Please design the bar that carries the pull from the trigger to the fingers of a toy grabber. Zero is its front pin, x rearward.

Both pins are 6 mm round spacers, the rear one at (170.5, -14.5). The stroke is 16.5 mm and the pull up to 185 N. The bar lies nearly level: at both stops it is turned 1.2° from the position given here, rear end down. It must clear a spine 4 mm thick, whose top face is 7 to 10 mm below the front pin. The spine's tail is 140 mm behind the front pin with the hand open and 124 mm with it shut.

The bar must also stop the stroke both ways, in a spine slot 26.5 mm long and 4.8 mm wide. The slot's front end is 89.3 mm behind the front pin at the open stop; its rear end is 99.3 mm behind it at the shut stop.

A rubber band crosses its plane 15 mm ahead of the rear pin, from 2 mm above that pin to 5 mm below. Room across is 4.5 mm. Indoors, 500 a year, no tooling.

A straight bar would run into the spine, so this one runs above it and bends down behind the tail. That puts the wood off the line of pull, and bending decides its depth.

I take 4 mm birch plywood, which fits the 4.5 mm gap, and cut it by laser. The front part is 12 mm deep. Just ahead of the stop its middle lies 10.9 mm off the line between the pins: 185/48 + 185 × 10.9 × 6 / (4 × 12²) = 25 MPa. Birch plywood bears some 40 MPa along its face grain, so that grain must run along the bar. From the stop to the bend, where the offset grows, the bar is 17 mm deep.

The stop is a lug 10 mm long that reaches 8 mm below the bar, with 3 mm fillets at its root. At the open stop the tilt brings its end to 10.5 + 89.5 × sin 1.2° = 12.4 mm below the front pin, 2 mm into the slot. Its length is the slot's 26.5 mm less the stroke.

The eyes are 6.3 mm, for free running on the spacers. The rear eye has extra wood on the side where the pin pulls. A hollow of 12 mm radius in the lower edge lets the band cross.

The model, in FreeCAD:

```python
"""Drive link."""

import math

import FreeCAD as App
import Part
from FreeCAD import Vector

SHEET = 4  # birch plywood, picked at 3.8 to 4.1
TAB_LEAD = 0.6  # chamfer on the end of the lug
SLEEVE_D = 6
EYE_D = SLEEVE_D + 0.3  # a plate runs on a round spacer
ORIGIN = Vector(0, 0, 0)
LINK_EYE = Vector(170.5, -14.5, 0)
LUG_X, LUG_LENGTH, LUG_DEPTH, LUG_ROOT_R = 94.5, 10, 10.5, 3  # from the link's front eye
DRIVE_LINK_RIM = [
    (ORIGIN, 6.5, 0),  # front eye
    (Vector(28, -32.5, 0), -30, 0),
    (Vector(138, -11.5, 0), -9, 0),  # bends down behind the spine
    (Vector(153, -4.5, 0), 6, -12),  # arches over the band
    (LINK_EYE, 6, 0),  # rear eye
    (Vector(173, -12, 0), 6, 0),  # more wood where the sleeve pulls
    (Vector(148, -5.5, 0), 20, 0),  # deeper from the bend to the lug, inside the grip
    (Vector(102, 4.5, 0), 10, 0),
    (Vector(87, 19.5, 0), -10, 0),
    (Vector(10, -5.5, 0), 15, 0),
]


def turned(point, angle):
    return App.Rotation(Vector(0, 0, 1), angle).multVec(point)


def heading(vector):
    return math.degrees(math.atan2(vector.y, vector.x))


def meet(a, radius_a, b, radius_b, side):
    """Where two circles cross: left of the line from a to b (side 1), or right of it (-1)."""
    span = (b - a).Length
    angle = math.degrees(math.acos((radius_a**2 + span**2 - radius_b**2) / (2 * radius_a * span)))
    return a + turned(Vector(radius_a, 0, 0), heading(b - a) + side * angle)


def tangent_points(corner, following):
    """The two ends of the edge that leaves one round corner and runs into the next."""
    a, radius_a, sweep = corner
    b, radius_b = following[:2]
    if sweep:
        centre = meet(a, abs(sweep - radius_a), b, abs(sweep - radius_b), math.copysign(1, sweep))
        return a + (a - centre) * (radius_a / (sweep - radius_a)), b + (b - centre) * (radius_b / (sweep - radius_b))
    outward = turned((b - a).normalize(), -math.degrees(math.acos((radius_a - radius_b) / (b - a).Length)))
    return a + outward * radius_a, b + outward * radius_b


def arc(centre, start, end, side):
    """An arc around centre, counterclockwise if side is positive, clockwise if negative."""
    way = math.copysign(1, side)
    angle = way * (heading(end - centre) - heading(start - centre)) % 360
    middle = centre + turned(start - centre, way * angle / 2)
    return Part.Arc(start, middle, end).toShape()


def outline(rim):
    """A face bounded by tangent lines and arcs."""
    spans = [tangent_points(corner, following) for corner, following in zip(rim, rim[1:] + rim[:1])]
    edges = []
    for (centre, radius, sweep), before, after in zip(rim, spans[-1:] + spans, spans):
        start, end = after
        edges.append(arc(centre, before[1], start, radius))
        if sweep:
            edges.append(arc(start - (start - centre) * (sweep / radius), start, end, sweep))
        else:
            edges.append(Part.LineSegment(start, end).toShape())
    return Part.Face(Part.Wire(edges))


def upright_edges(shape, point):
    """The edges through the sheet's thickness, nearest to the point first."""
    edges = [e for e in shape.Edges if abs(e.CenterOfMass.z - SHEET / 2) < 0.01]
    return sorted(edges, key=lambda e: e.CenterOfMass.distanceToPoint(point))


link = outline(DRIVE_LINK_RIM).extrude(Vector(0, 0, SHEET))
lug = Part.makeBox(LUG_LENGTH, LUG_DEPTH, SHEET, Vector(LUG_X - LUG_LENGTH / 2, -LUG_DEPTH, 0))
link = link.fuse(lug).removeSplitter()

lug_end = Vector(LUG_X, -LUG_DEPTH, SHEET / 2)
link = link.makeFillet(LUG_ROOT_R, upright_edges(link, lug_end)[2:4])
link = link.makeChamfer(TAB_LEAD, upright_edges(link, lug_end)[:2])

for eye in (ORIGIN, LINK_EYE):
    link = link.cut(Part.makeCylinder(EYE_D / 2, SHEET + 2, eye - Vector(0, 0, 1)))

result = link
Part.show(result)
```
